A sack gripper has two claws, and ten of these pieces on each reach under the sack between conveyor rollers with 40 mm gaps. Measured from the claw's pivot, each piece is held in a 35 mm square bar centred at 90 mm and secured there by a 5 mm cross pin. The claw swings from 45° to 85° below level; at 85° the part under the sack must lie level, about 230 mm below the pivot, and reach some 180 mm inward. If only half of them bear, one carries 260 N at its tip. They rub on dusty paper sacks all day and mustn't tear them. The yearly need is 6,000.

The piece is a hook that has to be slim, smooth and strong at its corner. There 260 N × 180 mm gives 47 N m, and a 14 mm round bar sees about 174 MPa, which stainless 304 stands without taking a set. In a 40 mm gap it leaves 13 mm on each side.

One bend makes it. The shank points 85° down when the claw is shut, so the bar turns by 95° and the tine then lies level. The corner stands 240 mm from the pivot, with a bend radius of 32 mm on the centre line.

The shank goes right through the square bar and shows 2.5 mm behind it. A 5 mm hole crosses it at 90 mm for the pin, which also keeps the hook from turning. Both ends have 2 mm chamfers, so the tip slides under the paper. The bar is blackened after bending and drilling.

CAD program (CadQuery, mm):

```python
"""Finger. The origin is the claw's pivot, and x runs along the shank, drawn level here; with the claw shut it points 85 degrees down."""

import math
import cadquery as cq


def polar(radius, angle, about=(0, 0)):
    return about[0] + radius * math.cos(math.radians(angle)), about[1] + radius * math.sin(math.radians(angle))


CLAW_OPEN = 45
CLAW_SWING = 40
BAR_X = 90
FINGER_D = 14
FINGER_R = 32
FINGER_BEND = 180 - CLAW_OPEN - CLAW_SWING
FINGER_ROOT = 70
FINGER_KNEE = 240
FINGER_TINE = 180
FINGER_TIP = 2
FINGER_PIN = 5  # through bar and finger

tip = polar(FINGER_TINE, -FINGER_BEND, (FINGER_KNEE, 0))
setback = FINGER_R * math.tan(math.radians(FINGER_BEND / 2))  # from the knee to either end of its arc
path = (
    cq.Workplane("XZ")
    .moveTo(FINGER_ROOT, 0)
    .lineTo(FINGER_KNEE - setback, 0)
    .tangentArcPoint(polar(setback, -FINGER_BEND, (FINGER_KNEE, 0)), relative=False)
    .lineTo(*tip)
)
pin = cq.Workplane("XY", origin=(BAR_X, 0, 0)).circle(FINGER_PIN / 2).extrude(FINGER_D / 2, both=True)
finger = (
    cq.Workplane("YZ", origin=(FINGER_ROOT, 0, 0))
    .circle(FINGER_D / 2)
    .sweep(path)
    .faces("%PLANE")
    .edges()
    .chamfer(FINGER_TIP)
    .cut(pin)
)

result = finger
```
